The brush unit of a milking arm, 7 kg, folds out about a fixed upright pin on top of the arm's beam, and 200 of these pins are needed a year for daily washing. From the beam's top face and the pivot's axis, an 18 mm motor shaft comes up through a 22 mm hole and must turn freely inside the pin, four screw heads leave a circle of 62 mm free round it, and the unit's polymer bush has a 30.06 mm bore, is 37 mm long and rests its 42 mm flange 5 mm above the beam. The shaft widens into a sleeve 47 mm up, and a cow may step on the brushes, 596 mm out, with 1,000 N.

The bush and the shaft fix the section between them. The outside is 29.95 mm, for a running fit in the bush. The 20 mm bore leaves 1 mm round the shaft, so the motor only turns the unit and does not carry it.

I turn the pin in one piece from duplex 1.4462 bar, and it is welded to the 304 beam with 2209 filler. The journal is 40 mm long, 3 mm more than the bush, and its top at 50 mm stays 2 mm below the sleeve once that is moved up to 52 mm. The flange at the foot is 54 mm across and 10 mm thick. It carries the bush's flange, gives a long weld to the beam and passes the screw heads with 4 mm to spare.

The step load sets the steel and the flange. It gives 596 N m, and the journal's modulus is 2,113 mm³, so the stress is about 282 MPa. Ordinary 304 yields at about 210 MPa, and the pin would stay bent. Duplex yields at about 450 MPa and gives the journal a factor of 1.6. A 5 mm flange would be weaker still: as a plate held at its rim, it would see about 800 MPa. At 10 mm it sees about 200 MPa, a factor of 2.2. Folding and the unit's own weight are easy: about 34 N m gives 16 MPa. 
The flange now holds the bush 10 mm above the beam, so I ask the brush unit's designer to set the bush, the sleeve and the unit's arm 5 mm higher, on a motor shaft 5 mm longer. The brushes must keep their height, because with the lift at its top their gearcase passes only 3 mm below the casing's sill. Their bracket is therefore welded 5 mm lower on the arm, and the gusset at the arm's end is cut 5 mm shorter at its foot, or it would shut the arm's drain slit. Until the designer has agreed to all this, the pin must not be made: with the sleeve still at 47 mm, its top would run 3 mm into it.

The model, in CadQuery:

```python
"""Kingpin. Z runs up the pivot's axis, and the beam's top face lies at Z = 150."""

import cadquery as cq

BEAM_TOP = 150
KINGPIN = 30
KINGPIN_Z = (160, 200)  # the flange is 10 thick, to bear a cow's step on the brushes


def turned(*profile):
    """A revolve about Z of (diameter, z) corners."""
    return (
        cq.Workplane("XZ")
        .polyline([(d / 2, z) for d, z in profile])
        .close()
        .revolve(360, (0, 0, 0), (0, 1, 0))
    )


def make_kingpin():  # from duplex 1.4462 bar: 304 would stay bent
    face, top = KINGPIN_Z
    return turned(
        (20, BEAM_TOP),
        (54, BEAM_TOP),
        (54, face),
        (KINGPIN - 0.05, face),
        (KINGPIN - 0.05, top - 1),
        (KINGPIN - 2, top),
        (20, top),
    )


result = make_kingpin()
```
